200,000 a year of a plain bearing are needed, two for each wheelbarrow wheel, which turns at about 70 rpm on a fixed, zinc-plated 25 mm axle, in wet and grit. It sits in the end of a steel hub tube, 35 mm outside, bored to 32 mm for a depth of 24 mm with a small lead-in; a 35 mm thrust washer stands 3.5 mm from the hub's end face when the wheel is centred. Each bearing carries 600 N, should run with 0.2 to 0.5 mm of play and 0.5 mm of end float, and must not need a retainer of its own.

At 600 N and walking pace a plain acetal bush is enough, and it doesn't rust. Over the 25 mm axle and 23 mm of length the pressure is 600/575, about 1 MPa.

The seat is 32.2 mm, 0.2 mm over the hub's bore, so it presses in and stays. Pressing closes the bore by about the same amount, so it is moulded at 25.55 mm and ends near 25.35 mm, with 0.35 mm of play. The seat is 20 mm long, which leaves 4 mm free at the bottom of the bore, and its tip is chamfered by 0.5 mm.

A 3 mm flange, as wide as the hub, takes the side thrust on the washer and leaves the 0.5 mm of float. Draft would spoil both fits, so the bush is moulded lying down, with its seat parallel and a side core for the bore.

The part in CadQuery (millimetres):

```python
"""Bush. Its flange stands on z = 0, the end of the hub."""

import cadquery as cq

HUB_D = 35
HUB_BORE = 32
LEAD_IN = 0.5
BUSH_L, BUSH_FLANGE, BUSH_PLAY, BUSH_GRIP = 20, 3, 0.55, 0.2  # pressed in, the bore closes by the grip
AXLE_D = 25

bush = (
    cq.Workplane("XY")
    .circle((HUB_BORE + BUSH_GRIP) / 2)
    .extrude(-BUSH_L)
    .faces("<Z")
    .edges()
    .chamfer(LEAD_IN)
    .faces(">Z")
    .workplane()
    .circle(HUB_D / 2)
    .extrude(BUSH_FLANGE)
    .faces(">Z")
    .workplane()
    .hole(AXLE_D + BUSH_PLAY)
)

result = bush
```
